- Purpose: joins a removable spray arm to the rear landing leg of an unmanned helicopter.
- Datum: the inner end of the arm's hub, on the arm's axis, x pointing outward.
- Hub: 28 mm across, with a slot 5.2 mm wide from x = 0 to 24. Two fitted M4 bolts with 3.98 mm shanks cross it at x = 7 and 18, and draw its cheeks together.
- Leg: 304 stainless tube, 16 × 1. Its axis crosses the arm's axis at x = -21.3 and leans 18° from square, top inward.
- Loads at the hub: 6 N m downward in a hard landing, 2 N m fore and aft from shaking.
- The arm comes off for every trip, and must return to the same angle.
- Crop chemicals, wet.
- 200 a year.

A flat plate suits the hub's slot, and 304 welds to the leg and stands the chemicals. I laser-cut it from 5 mm sheet, which leaves 0.2 mm in the slot for the cheeks to close.

The inner edge is cut at 18° so that it lies along the leg. That gives a weld line about 30 mm long. From there the plate tapers to 20 mm at its outer end, which stops 0.5 mm short of the slot's floor.

Shaking strains it most. At the inner bolt 20 mm of metal remains beside the hole, so 2 N m fore and aft gives 2,000 / 83 = 24 MPa. The landing load, on edge, gives only 13.

The inner hole is reamed to 4 mm and places the arm. The outer one is a slot, 4.6 long and 4.02 wide: it fixes the angle but takes up 0.3 mm of error either way in the bolts' distance.

The model, in build123d:

```python
"""Arm lug."""

import math
from functools import cache
from build123d import *

X, Y, Z = Vector(1, 0, 0), Vector(0, 1, 0), Vector(0, 0, 1)
TUBE_D = 16
TRACK = 250
LEG_LEAN = 22
SKID_Z = TUBE_D / 2
ARM_LUG_T = 5
ARM_ROOT = (208, 166)
ARM_RISE = 4
ARM_BOLTS = (7, 18)
ARM_BOLT_HOLE, ARM_BOLT_SLOT = 4, (4.6, 4.02)  # reamed for the plain shanks of fitted bolts; the lug takes the outer bolt in a slot


def facing(at, z, x=None):
    """A place whose z axis points along z."""
    return Plane(at, x_dir=x, z_dir=z).location


def boss(at, along, d, length, mode=Mode.ADD):
    """A cylinder from at, or from each of a list of points."""
    with Locations(*[facing(p, along) for p in (at if isinstance(at, list) else [at])]):
        Cylinder(d / 2, length, align=(Align.CENTER, Align.CENTER, Align.MIN), mode=mode)


def hole(at, along, d, depth):
    boss(at, along, d, depth, Mode.SUBTRACT)


def outline(points, r=0):
    """A polygon whose corners are rounded by r, or by their own third number."""
    with BuildSketch() as sketch:
        corners = [p[:2] for p in points]
        clockwise = sum(a[0] * b[1] - a[1] * b[0] for a, b in zip(corners, corners[1:] + corners[:1])) < 0
        Polygon(*(corners[::-1] if clockwise else corners), align=None)
        for p in points:
            if radius := p[2] if len(p) > 2 else r:
                fillet(sketch.vertices().sort_by_distance((p[0], p[1], 0))[0], radius)
    return sketch.sketch


def prism(sketch, axis, start, end, mode=Mode.ADD):
    """Extrudes a sketch in (y, z) along X, in (x, z) along Y, or in (x, y) along Z."""
    plane = Plane.YZ.offset(start) if axis is X else Plane.XZ.offset(-start) if axis is Y else Plane.XY.offset(start)
    extrude(plane * sketch, amount=end - start, dir=axis, mode=mode)


def leg_y(z):
    return TRACK - (z - SKID_Z) * math.tan(math.radians(LEG_LEAN))


@cache
def make_arm_lug():
    """x runs out along the spray arm; the slanted edge lies on the leg."""
    slope = math.tan(math.radians(LEG_LEAN - ARM_RISE))
    foot = (TUBE_D / 2 - (ARM_ROOT[0] - leg_y(ARM_ROOT[1])) * math.cos(math.radians(LEG_LEAN))) / math.cos(math.radians(LEG_LEAN - ARM_RISE))
    with BuildPart() as part:
        prism(outline([(foot + 13 * slope, -13, 0), (23.5, -10), (23.5, 10), (foot - 16 * slope, 16, 0)], 2), Z, -ARM_LUG_T / 2, ARM_LUG_T / 2)
        hole((ARM_BOLTS[0], 0, -ARM_LUG_T), Z, ARM_BOLT_HOLE, 2 * ARM_LUG_T)
        with BuildSketch(), Locations((ARM_BOLTS[1], 0)):
            SlotOverall(*ARM_BOLT_SLOT)
        extrude(amount=ARM_LUG_T, both=True, mode=Mode.SUBTRACT)
    return part.part


result = make_arm_lug()
```
